A robotic mower's driven wheels need a grip surface for wet grass and slopes, 200,000 a year. Measured from the wheel's inner face, the glass-filled polypropylene rim runs from 3 to 34 mm with a radius of 108 mm in the middle and 107.7 mm at its edges, and a disc closes it at 34 mm; a cover cap with a bead of 96.95 mm radius, 35 mm out, has to snap in and hold there. The ground is 122 mm below the axle and fixed walls come within 127 mm of it, while each wheel carries 39 N, shocks of 200 N and up to 5 N m of drive.

A TPE that bonds to polypropylene is moulded straight over the wheel, so there is no tyre to fit, glue or lose. It also wraps round both edges of the rim, which holds it sideways if the bond weakens.

Each side has 16 lugs, and the two rows are staggered by half a pitch, so a new lug meets the ground every 11.25°. They reach 122 mm, the axle's height, and leave 5 mm to the fixed walls. Each is about 13 mm wide at the root and 7 mm at the tip: stiff under the drive force, and easy to draw from a tool that parts where the rows meet. Between them runs a band of 116 mm radius, and at least 3.5 mm of TPE covers the rim's outer face.

On the outer side a lip of 96.4 mm radius closes over the cap's bead and holds it.

CAD program (CadQuery, mm):

```python
"""Tread."""

import cadquery as cq

WHEEL_IN, WHEEL_OUT = 148, 186
LUGS, LUG_R, BAND_R, POCKET_R, RIM_R, CAP_R = 16, 122, 116, 111.5, 108, 96.5
CAP_BEAD_Z = WHEEL_OUT - WHEEL_IN - 3
WHEEL_WIDE = WHEEL_OUT - WHEEL_IN


def wheel_rim():
    """The rim's outer face, which the tread is moulded onto."""
    return [(RIM_R - 0.3, 3), (RIM_R, WHEEL_WIDE / 2), (RIM_R - 0.3, WHEEL_WIDE - 4)]


def lug(way):
    """One lug, from the tread's middle to its outer (1) or inner (-1) side."""
    rows = [(0, LUG_R, 3.5, 6.6), (WHEEL_WIDE / 2 - 3.5, LUG_R - 0.3, 3.2, 6.3), (WHEEL_WIDE / 2, BAND_R + 0.5, 3.1, 5.6)]
    wires = []
    for z, r, tip, root in rows:
        corners = [(POCKET_R - 2, -root), (r, -tip), (r, tip), (POCKET_R - 2, root)]
        wires.append(cq.Wire.makePolygon([cq.Vector(x, y, WHEEL_WIDE / 2 + way * z) for x, y in corners], close=True))
    return cq.Solid.makeLoft(wires, True)


def lug_ring(way, start):
    """All the lugs of one side, the first at the angle start."""
    one = lug(way)
    return cq.Workplane("XY").polarArray(0, start, 360, LUGS).eachpoint(lambda loc: one.moved(loc))


middle = WHEEL_WIDE / 2
tread = (
    cq.Workplane("XZ")
    .polyline([(RIM_R - 3.2, 3), *wheel_rim(), (CAP_R + 0.6, WHEEL_WIDE - 4), (CAP_R + 0.6, CAP_BEAD_Z + 0.3), (CAP_R - 0.1, CAP_BEAD_Z + 0.9), (CAP_R + 0.1, WHEEL_WIDE), (POCKET_R, WHEEL_WIDE), (POCKET_R + 0.4, middle + 7), (BAND_R - 0.2, middle + 6), (BAND_R, middle),
               (BAND_R - 0.2, middle - 6), (POCKET_R + 0.4, middle - 7), (POCKET_R, 0), (RIM_R - 3.1, 0)])
    .close()
    .revolve(360, (0, 0, 0), (0, 1, 0))
    .edges("%CIRCLE")
    .filter(lambda e: abs(e.radius() - POCKET_R) < 0.01)
    .fillet(1)
)
tread = tread.union(lug_ring(1, 0)).union(lug_ring(-1, 180 / LUGS))

result = tread
```
